- Closes the end of an electrical bay in a floor frame and carries the two sockets where the control rack's leads plug in.
- It is welded between two rails 304 apart, from 6 to 76 above the floor. The bay's floor is welded to its lower edge, and the frame's top plate to its upper edge.
- Datum: midway between the rails, at height 41. The power socket is at −100 and the signal socket at +75.
- Each socket is box-mounted from outside: shell 34.4 across, flange 41 square and 3 thick, four M3 × 8 screws on a 31.75 square.
- Nuts behind it would be hard to reach and hold once the frame is welded.
- Plugs are pushed, pulled and sometimes kicked; allow 200 N. Hands touch the outer face.
- 20 a year, indoors.

Since nuts would be hard to hold, the panel itself takes the threads. An M3 × 8 screw through a 3 mm flange has 5 mm left, so I make the panel of 6 mm plate, and the screw ends stay inside it. S235 welds readily to the rails.

The blank is a plain rectangle of 304 × 70 mm that fills the gap. The laser cuts two 35 mm holes, which pass the 34.4 mm shells with 0.3 mm all round. The eight screw holes are drawn at the thread's 3 mm, but are drilled 2.5 mm and tapped M3: in 6 mm plate so narrow a hole is beyond a clean laser cut, and the hard edge would break a small tap. A kick of 200 N is nothing to a 6 mm plate held at both ends.

The outer face's rim is chamfered by 0.4 mm, since hands reach there for the plugs. The socket flanges cover the other edges.

The model, in build123d:

```python
"""Connector panel, drawn lying on its inner face. The origin is the datum, on that face; seen from outside, x points right and y up, and z points out of the bay."""

from build123d import *

BASE_W = 914
NOTCH_W = 304
BASE_TUBE = (50, 70, 4, 6)  # wide, high, wall, corner radius
TUBE_W = BASE_TUBE[0]
BEARER_Y = 125
RAIL_Y = (BASE_W - TUBE_W) / 2
GEAR_PAD_Y = (RAIL_Y + BEARER_Y) / 2
PAIR_SHAFT_Y = 219
COLUMN_BOLTS = (236, 156)
DRAW_ROD, DRAW_ROD_X = 12, 70
FLANGE_SCREW, FLANGE_BOLTS = 8, (176, 48)
GEAR_RAIL_X = (-100, 62)
GEAR_RAIL_Y = (-52, 50)
GEAR_FOOT_X = (-86, 48)
GEAR_MID_X = sum(GEAR_RAIL_X) / 2
JUNCTION_AT = (-430, -112)
JUNCTION_SCREW_Y = 25
CLIP_AT = (-640, -145)
CLIP_SCREW_Y = 18
LEAD_CLIP_X = (-350, -260)
LEAD_CLIP_Y = -62
LEAD_CLIP_SCREW_Y = 10
COVER_SCREWS = [(x, y) for x in (457, 587) for y in (-143, 143)]
PANEL_T = 6  # the end wall of the bay
SOCKET_Y = {"power": -100, "signal": 75}
SOCKET_HOLE = 35
SOCKET_SCREWS = 31.75
SUPPLY_AT = (394, 45)
SLED_SCREWS = [(58, -50), (58, 50)]
CONTACTOR_AT = (533, SOCKET_Y["power"])
CONTACTOR_SCREWS = ((-33, -15), (33, 15))
BLOCK_AT = (466, -84)
BLOCK_SCREWS = ((0, -37), (0, 37))
BOARD_AT = (510, 45)
BOARD_SCREWS = (90, 150)
EDGE_BREAK = 0.4  # on cut edges that a hand meets
CUT = Mode.SUBTRACT


def grid(across, along):
    """The four corners of a centred rectangle."""
    return [(i * across / 2, j * along / 2) for i in (-1, 1) for j in (-1, 1)]


GEAR_BOLT_PITCH = GEAR_RAIL_Y[1] - GEAR_RAIL_Y[0]
PAD_ROWS = [PAIR_SHAFT_Y + GEAR_RAIL_Y[0] - GEAR_PAD_Y + k * GEAR_BOLT_PITCH for k in range(3)]
JUNCTION_SCREWS = [(JUNCTION_AT[0], JUNCTION_AT[1] + s * JUNCTION_SCREW_Y) for s in (-1, 1)]
CLIP_SCREWS = [(CLIP_AT[0], CLIP_AT[1] + CLIP_SCREW_Y)] + [(x, LEAD_CLIP_Y + LEAD_CLIP_SCREW_Y) for x in LEAD_CLIP_X]


def shifted(at, places):
    return [(at[0] + x, at[1] + y) for x, y in places]


SWITCHGEAR_HOLES = shifted(CONTACTOR_AT, CONTACTOR_SCREWS) + shifted(BLOCK_AT, BLOCK_SCREWS)
DRAW_ROD_HOLES = [(-DRAW_ROD_X, 0), (DRAW_ROD_X, 0)]
BOARD_HOLES, SLED_HOLES = shifted(BOARD_AT, grid(*BOARD_SCREWS)), shifted(SUPPLY_AT, SLED_SCREWS)
TAPPED = {  # piece: (thread, places)
    "base_plate": [(5, COVER_SCREWS + JUNCTION_SCREWS + CLIP_SCREWS)],
    "gearbox_pad": [(10, [(x - GEAR_MID_X, y) for x in GEAR_FOOT_X for y in PAD_ROWS])],
    "column_pad": [(12, grid(*COLUMN_BOLTS))],
    "spring_locator": [(DRAW_ROD, DRAW_ROD_HOLES)],
    "joint_pad": [(FLANGE_SCREW, grid(*FLANGE_BOLTS))],
    "connector_panel": [(3, [(y + u, v) for y in SOCKET_Y.values() for u, v in grid(SOCKET_SCREWS, SOCKET_SCREWS)])],
    "bay_floor": [(4, SWITCHGEAR_HOLES), (3, BOARD_HOLES + SLED_HOLES)],
}


def tapped_holes(piece):
    for d, places in TAPPED[piece]:
        with Locations(*places):
            Circle(d / 2, mode=CUT)


with BuildPart() as panel:
    with BuildSketch():
        Rectangle(NOTCH_W, BASE_TUBE[1])
        with Locations(*[(y, 0) for y in SOCKET_Y.values()]):
            Circle(SOCKET_HOLE / 2, mode=CUT)
        tapped_holes("connector_panel")
    extrude(amount=PANEL_T)
    chamfer(panel.faces().sort_by(Axis.Z)[-1].outer_wire().edges(), EDGE_BREAK)

result = panel.part
```
